Please design the right-hand side wall of a table-top robot's timber base. It ties the front and rear corner posts together and carries one edge of the floor.

Measure from the table and from the front post's inner face. The rear post's inner face is at 571 mm. At each end a corner batten, 35 mm deep and 20 mm thick, lies against the wall's outer side, and the wall is glued and screwed to it there. Two 4 x 35 mm wood screws come through each batten, 22 mm from the post and 14 and 48 mm above the table. The space between the battens' plane and the front and rear walls' ends is 20 mm. The front wall is 88 mm high. The wall may rise to 100 mm.

The floor is a painted 9 mm plywood sheet. Its underside is 55 mm above the table, and its edge reaches 5.5 mm past the wall's inner face. In the worst case this edge carries 120 N.

The room is heated and dry in winter. Two are needed a year.

A planed pine board, 20 x 88 x 571 mm, fills the space between the posts and comes level with the front wall. Sawing it to length and routing one groove is all the shaping that two a year should need.

The groove is 6 mm deep and 10 mm high, starting 55 mm above the table, so a 10 mm cutter routes it in one pass. The sheet's edge has 0.5 mm of room at the bottom. Plywood sold as 9 mm can be nearly 0.5 mm thicker, and paint on both faces adds about 0.2 mm. Such a sheet, 9.7 mm thick, is 0.5 mm too thick for a groove of 9.2 mm, but has 0.3 mm of play in this one. A sheet of just 9 mm has 1 mm, all of it above, because the floor's weight keeps it down. The floor's other three edges need grooves 10 mm high too, which is asked of those walls' designers. The 120 N goes straight down through 55 mm of timber that stands on the table. In a dry winter the pine shrinks about 1% across its grain and the upright battens hardly at all, so the wall's foot can lift a few tenths of a millimetre. The glue and the four screws in the battens then carry the floor. Should the glue crack as the pine shrinks, the screws bear about 30 N each, which is little for a 4 mm screw in pine. Behind the groove 14 mm of wood remains.

Each end has two pilot holes for the screws that come through the batten, 22 mm from the end and 14 and 48 mm up. They are 2.8 mm across and 16 mm deep, so they don't break through, and the upper one stays over 5 mm below the groove. A jig places them.

The part in build123d (millimetres):

```python
"""Right apron: the base's right-hand side wall.

Its origin is the middle of its underside, so the front post's inner face is at y = -285.5. The floor lies toward -x.
"""

from collections import namedtuple
from build123d import *

ON_BASE = (Align.CENTER, Align.CENTER, Align.MIN)
VENEER = 3
BOARD_TOP = 100
PLY = 9
PANEL_Z = BOARD_TOP - VENEER - PLY
TIMBER = 20
LEFT, RIGHT, FRONT, REAR = -412, 340, -236, 335  # outer sides; inner faces of the posts
MID_Y = (FRONT + REAR) / 2
APRON_H = PANEL_Z
DECK_Z, GROOVE_DEPTH, GROOVE_PLAY = 55, 6, 1  # the deck lies in grooves of the aprons; the play admits a thick sheet and its paint
DECK_TOP = DECK_Z + PLY
APRON_SCREW_Z = (14, 48)
RAIL_X = (-347, 275)
Bore = namedtuple("Bore", "at along d depth sink", defaults=(0,))
Screw = namedtuple("Screw", "at way d length")


def ahead(point, way, distance):
    return tuple(p + w * distance for p, w in zip(point, way))


def pilots(screws, thick, most=99):
    """Pilot holes in the wood that lies so far behind the heads."""
    return [Bore(ahead(s.at, s.way, thick), s.way, round(0.7 * s.d, 1), min(s.length - thick + 1, most)) for s in screws]


def seen_from(origin, holes):
    return [h._replace(at=ahead(h.at, origin, -1)) for h in holes]


Corner = namedtuple("Corner", "x y in_x in_y rail")
CORNERS = [Corner(LEFT, FRONT, 1, 1, RAIL_X[0]), Corner(RIGHT, FRONT, -1, 1, RAIL_X[1]), Corner(RIGHT, REAR, -1, -1, RAIL_X[1]), Corner(LEFT, REAR, 1, -1, RAIL_X[0])]
SIDE_APRON_AT = [(LEFT + 1.5 * TIMBER, MID_Y, 0), (RIGHT - 1.5 * TIMBER, MID_Y, 0)]
BATTEN_SCREWS = [[Screw((c.x, c.y + c.in_y * 22, z), (c.in_x, 0, 0), 4, 35) for z in APRON_SCREW_Z] for c in CORNERS]
RIGHT_APRON_HOLES = seen_from(SIDE_APRON_AT[1], pilots(BATTEN_SCREWS[1] + BATTEN_SCREWS[2], TIMBER))


def block(x, y, z, mode=Mode.ADD):
    """A box between the given limits along each axis."""
    with Locations((sum(x) / 2, sum(y) / 2, sum(z) / 2)):
        Box(abs(x[1] - x[0]), abs(y[1] - y[0]), abs(z[1] - z[0]), mode=mode)


def both(size):
    return -size / 2, size / 2


def drill(holes):
    for size in dict.fromkeys((h.d, h.depth, h.sink) for h in holes):
        d, depth, sink = size
        with Locations(*[Plane(h.at, z_dir=h.along) for h in holes if (h.d, h.depth, h.sink) == size]):
            Cylinder(d / 2, depth, align=ON_BASE, mode=Mode.SUBTRACT)
            if sink:
                Cone(sink / 2, d / 2, (sink - d) / 2, align=ON_BASE, mode=Mode.SUBTRACT)


GROOVE_Z = (DECK_Z, DECK_TOP + GROOVE_PLAY)
inward = -1
holes = RIGHT_APRON_HOLES

with BuildPart() as apron:
    Box(TIMBER, REAR - FRONT, APRON_H, align=ON_BASE)
    block((inward * TIMBER / 2, inward * (TIMBER / 2 - GROOVE_DEPTH)), both(REAR - FRONT), GROOVE_Z, Mode.SUBTRACT)
    drill(holes)

result = apron.part
```
